- One of two upright cheeks of a lift's carriage, which carries a robot arm on a platform.
- Datum: middle of the cheek's lower end; x fore and aft, z up.
- Outside: two flanged rail blocks, 70 x 84 mm, centred at z = 47 and 237. Each has four M6 screws on 57 x 45 mm, through a 14 mm flange. The blocks of both cheeks must lie in true planes.
- Top: the platform's underside at z = 932, with M8 screws at x = 0 and ±62.
- A back plate and a cross plate join the cheeks. A buffer pad, 50 mm wide and 10 mm thick, is welded under their lower ends.
- The arm tips the platform in any direction, with up to 820 N m at rest and 1150 N m at its drive's peak. The cheeks' middles are 149 mm apart, so one is pulled and the other pressed with up to 7.7 kN.
- 400 a year.

Bright flat bar, 160 x 15 mm, needs only a saw cut to 932 mm, and its faces are straight enough to weld from. The 15 mm leaves 3.5 mm of wall each side of the M8 threads in the top edge, which go 20 mm deep.

Welding spoils the outer faces, so 1.5 mm is milled off afterwards, only over the lowest 287 mm where the blocks sit. The remaining 13.5 mm gives an M6 x 25 screw 11 mm of thread beyond the block's flange.

When the arm tips fore and aft, each cheek bends edgewise with up to 575 N m. On 13.5 x 160 mm that is about 10 MPa before the holes, so stiffness and threads set the section, not strength.

Four plain 6.6 mm holes above the seat take the screws that hold the carriage down while it is milled.

CAD program (CadQuery, mm):

```python
"""Carriage side."""

import cadquery as cq

CLEAR = {2.5: 2.9, 3: 3.4, 4: 4.5, 5: 5.5, 6: 6.6, 8: 9, 10: 11}
DECK_Z = 200
LIFT_FOOT_T = 20
BLOCK_SEAT = 1.5
BLOCK = (70, 84)
BLOCK_HOLES = (57, 45)
BLOCK_Z = (300, 490)
CARRIAGE_SIDE = (160, 15)
OVERTRAVEL = (3, 25)
BUFFER_PAD = (50, 10)
BUFFER = (40, 20, 23)
PLATFORM_T = 20
MOUNT_Z = 1205
PLATFORM_SCREWS = [(x, y) for x in (-62, 0, 62) for y in (-74.5, 74.5)]
LIFT_FLOOR = DECK_Z + LIFT_FOOT_T
CARRIAGE_Z = (LIFT_FLOOR + BUFFER[1] + OVERTRAVEL[0] + BUFFER_PAD[1], MOUNT_Z - PLATFORM_T)


def grid(dx, dy):
    return [(x * dx / 2, y * dy / 2) for x in (-1, 1) for y in (-1, 1)]


BLOCK_SEAT_END = BLOCK_Z[1] + BLOCK[1] / 2 + 8
CLAMP_HOLES = [(x, BLOCK_SEAT_END - CARRIAGE_Z[0] + z) for x in (-55, 55) for z in (20, 220)]
BLOCK_SPOTS = [(x, z + dz) for z in BLOCK_Z for x, dz in grid(*BLOCK_HOLES)]


def make_carriage_side():
    width, t = CARRIAGE_SIDE
    height = CARRIAGE_Z[1] - CARRIAGE_Z[0]
    seat = (
        cq.Workplane("XY", origin=(0, t / 2 - BLOCK_SEAT, 0))
        .box(width, BLOCK_SEAT, BLOCK_SEAT_END - CARRIAGE_Z[0], centered=(True, False, False))
    )
    return (
        cq.Workplane("XY")
        .box(width, t, height, centered=(True, True, False))
        .cut(seat)
        .copyWorkplane(cq.Workplane("XZ", origin=(0, -t / 2, 0)))
        .pushPoints([(x, z - CARRIAGE_Z[0]) for x, z in BLOCK_SPOTS])
        .hole(6, t)
        .copyWorkplane(cq.Workplane("XZ", origin=(0, -t / 2, 0)))
        .pushPoints(CLAMP_HOLES)
        .hole(CLEAR[6], t)
        .copyWorkplane(cq.Workplane("XY", origin=(0, 0, height)))
        .pushPoints([(x, 0) for x, _ in PLATFORM_SCREWS[::2]])
        .hole(8, 20)
    )


result = make_carriage_side()
```
